Please design the front end of a 400 W servo motor. It carries the motor on the customer's machine and holds the shaft's front bearing. We build 20,000 a year.

Measure from the mounting face, rearward positive.
- Machine: 60 mm square, pilot 50 h7 and 3 mm high, four holes for M5 on a 70 mm circle, on the diagonals.
- Bearing 15 × 35 × 11, from 4 to 15 mm, fixed both ways, M6 seat.
- Shaft seal 25 mm outside, from −3 to 2 mm. A circlip 21.5 mm across spins between 3 and 4 mm.
- Stator housing: face at 8 mm, bore 56 H7, M3 threads at (26.5, 16.5) and every quarter turn. The joint must keep out splashes.
- The winding starts at 20 mm, with small pegs from 17 mm at 24 to 27 mm radius.

The bearing presses sideways with 326 N and endwise with up to 139 N. Nothing may stand proud of the mounting face outside the pilot.

Bearing, pilot and housing must share one axis, and 20,000 a year pays for a die. I cast it in A380 with 0.5 mm of stock on the fits, then turn it from both sides.

The bearing sits against a shoulder at 4 mm, with a groove for a 35 mm bore circlip behind it. The hub runs on to 18.5 mm, which leaves 1.9 mm of metal behind the groove and stays clear of the winding. It is 41 mm across at its end, so 3 mm of wall surrounds the bearing.

A 4 mm spigot centres the housing and carries an O-ring groove. Six ribs join hub and spigot. The pockets between them leave a 5 mm floor, pilot included, and avoid a thick lump that would shrink and turn porous.

The M3 heads lie in 5 mm pockets in the mounting face. A 1 mm washer and a 3 mm head end 1 mm below the face, over 3 mm of metal. The pockets open to the side, and their walls have 3° of draft.

CAD program (build123d, mm):

```python
"""Front flange."""

import math
from build123d import *

FRAME = 60
HOUSING_AT = 8
SCREW_OUT, SCREW_ALONG = 26.5, 16.5  # from the axis to an assembly screw
TIE_SCREWS = [(SCREW_OUT, SCREW_ALONG), (-SCREW_ALONG, SCREW_OUT), (-SCREW_OUT, -SCREW_ALONG), (SCREW_ALONG, -SCREW_OUT)]
SCREW_POCKET = 6.6
M3_CLEAR = 3.4
LEAD_IN = 0.5
STOCK = 0.5
CORE_DRAFT = 1.5
POCKET_DRAFT = 3
CAST_R = 0.8
SPIGOT_L = 4
SPIGOT_PLAY = 0.04
ORING_FROM, ORING_WIDE, ORING_DEEP = 1.2, 1.4, 0.78
FLANGE_R, FLANGE_EDGE = 4, 0.3
PILOT_D, PILOT_H = 49.98, 3
MOUNT_PCD, MOUNT_HOLE = 70, 5.5
FLANGE_POCKET_DEEP = 5
SEAL_OD, SEAL_W = 25, 5
SEAL_LIP_D = 23
FRONT_BEARING = (15, 35, 11)  # 6202 C3
FRONT_BEARING_AT, FRONT_SEAT_D = 4, 34.99  # M6: seat and journal take about 0.009 of the bearing's 0.011 to 0.025 of play
BORE_CLIP_D, BORE_CLIP_T, CLIP_PLAY = 37, 1.5, 0.1  # DIN 472
FLANGE_HUB_D, FLANGE_HUB_END = 41, 18.5
FLANGE_RIBS, FLANGE_RIB_T, FLANGE_FLOOR = 6, 2.5, 2
STATOR_OD = 56


def slope(degrees):
    return math.tan(math.radians(degrees))


def half_section(points):
    """A closed outline of (radius, z) points, to revolve about z."""
    with BuildSketch(Plane.XZ) as section:
        with BuildLine():
            Polyline(*points, close=True)
        make_face()
    return section.sketch


def spigot_profile(bore, face, way):
    """A spigot with its O-ring groove, from its tip to the face that it stands on."""
    r = (bore - SPIGOT_PLAY) / 2
    floor, far = r - ORING_DEEP, ORING_FROM + ORING_WIDE
    steps = [(r - LEAD_IN, SPIGOT_L), (r, SPIGOT_L - LEAD_IN), (r, far), (floor, far), (floor, ORING_FROM), (r, ORING_FROM), (r, 0)]
    return [(a, face + way * b) for a, b in steps]


def spigot_stock(bore, face, way):
    """What the lathe takes off round a spigot and off its face."""
    tip = face + way * SPIGOT_L
    return half_section([(bore / 2 - 5, tip + way), (bore / 2 - 5, tip), *spigot_profile(bore, face, way), (FRAME, face), (FRAME, tip + way)])


def circles(part, *places):
    """A part's circular edges at these (radius, z) places."""
    return [e for e in part.edges().filter_by(GeomType.CIRCLE) if any(math.dist((e.radius, e.arc_center.Z), place) < 0.1 for place in places)]


def front_flange_casting():
    parting, seat, seal = HOUSING_AT + STOCK, FRONT_SEAT_D / 2 - STOCK, SEAL_LIP_D / 2 - STOCK
    hub, hub_top, ring, ring_top = FLANGE_HUB_D / 2, FLANGE_HUB_END + STOCK, STATOR_OD / 2 + STOCK, HOUSING_AT + SPIGOT_L + STOCK
    root, ring_in, pilot = hub + (hub_top - parting) * slope(CORE_DRAFT), ring - 3.5, PILOT_D / 2 + STOCK
    with BuildPart() as casting:
        with BuildSketch(Plane.XY.offset(parting)):
            RectangleRounded(FRAME, FRAME, FLANGE_R)
        extrude(amount=-(parting + STOCK), taper=1)
        revolve(half_section([(0, -PILOT_H), (pilot, -PILOT_H), (pilot + 0.2, 0), (0, 0)]), Axis.Z)
        revolve(half_section([(0, parting), (root, parting), (hub, hub_top), (0, hub_top)]), Axis.Z)
        revolve(half_section([(ring_in, parting), (ring + 0.2, parting), (ring, ring_top), (ring_in + 0.2, ring_top)]), Axis.Z)
        floor = FRONT_BEARING_AT + STOCK
        revolve(half_section([(0, -PILOT_H), (seal + 0.4, -PILOT_H), (seal, floor), (seat - 0.4, floor), (seat, hub_top), (0, hub_top)]), Axis.Z, mode=Mode.SUBTRACT)
        fillet(circles(casting, (pilot + 0.2, -STOCK), (ring + 0.2, parting), (seat - 0.4, floor)), CAST_R)
        with BuildSketch(Plane.XY.offset(parting)) as pockets:  # between the ribs
            Circle(ring_in - 0.1)
            Circle(root + 0.1, mode=Mode.SUBTRACT)
            with PolarLocations(root, FLANGE_RIBS):
                Rectangle(FRAME / 4, FLANGE_RIB_T, mode=Mode.SUBTRACT)
            fillet(pockets.vertices(), 1.5)
        extrude(amount=FLANGE_FLOOR - parting, taper=POCKET_DRAFT, mode=Mode.SUBTRACT)
        fillet(casting.edges().filter_by_position(Axis.Z, FLANGE_FLOOR - 0.01, FLANGE_FLOOR + 0.01), CAST_R)
        with BuildSketch(Plane.XY.offset(-STOCK)):
            for k, (x, y) in enumerate(TIE_SCREWS):
                with Locations(Location((x, y), 90 * k)):
                    with Locations((SCREW_POCKET / 2, 0)):
                        SlotOverall(2 * SCREW_POCKET + 0.3, SCREW_POCKET + 0.3)
        extrude(amount=FLANGE_POCKET_DEEP + STOCK, taper=POCKET_DRAFT, mode=Mode.SUBTRACT)
        with BuildSketch(Plane.XY.offset(-STOCK)):
            with PolarLocations(MOUNT_PCD / 2, 4, 45):
                Circle(MOUNT_HOLE / 2 - 0.3)
        extrude(amount=parting + STOCK, taper=POCKET_DRAFT, mode=Mode.SUBTRACT)
    return casting.part


def flange_rims(flange, z):
    """The outline of the flange's turned face at z, and the mouths of the mounting holes in it."""
    face = flange.faces().filter_by_position(Axis.Z, z - 0.01, z + 0.01).filter_by(Plane.XY).sort_by(SortBy.AREA)[-1]
    return [face.outer_wire(), *(wire for wire in face.inner_wires() if abs(wire.edge().radius - MOUNT_HOLE / 2) < 0.01)]


def front_flange_drilled():
    pilot, seal, lip, seat = PILOT_D / 2, SEAL_OD / 2, SEAL_LIP_D / 2, FRONT_SEAT_D / 2
    clip = FRONT_BEARING_AT + FRONT_BEARING[2]
    clip_end, end = clip + BORE_CLIP_T + CLIP_PLAY, FLANGE_HUB_END
    with BuildPart() as flange:
        add(front_flange_casting())
        revolve(half_section([(pilot - LEAD_IN, -PILOT_H), (pilot, LEAD_IN - PILOT_H), (pilot, 0), (FRAME, 0), (FRAME, -PILOT_H)]), Axis.Z, mode=Mode.SUBTRACT)
        revolve(spigot_stock(STATOR_OD, HOUSING_AT, 1), Axis.Z, mode=Mode.SUBTRACT)
        revolve(half_section([
            (0, -PILOT_H), (seal + 0.3, -PILOT_H), (seal, 0.3 - PILOT_H), (seal, SEAL_W - PILOT_H), (lip, SEAL_W - PILOT_H), (lip, FRONT_BEARING_AT),
            (seat, FRONT_BEARING_AT), (seat, clip), (BORE_CLIP_D / 2, clip), (BORE_CLIP_D / 2, clip_end), (seat, clip_end),
            (seat, end - LEAD_IN), (seat + LEAD_IN, end), (FRAME, end), (FRAME, end + 1), (0, end + 1)]), Axis.Z, mode=Mode.SUBTRACT)
        with PolarLocations(MOUNT_PCD / 2, 4, 45):
            Hole(MOUNT_HOLE / 2)
        with Locations(*TIE_SCREWS):
            Hole(M3_CLEAR / 2)
    return flange.part


with BuildPart() as flange:
    add(front_flange_drilled())
    chamfer([edge for z in (0, HOUSING_AT) for rim in flange_rims(flange, z) for edge in rim.edges()], FLANGE_EDGE)

result = flange.part
```
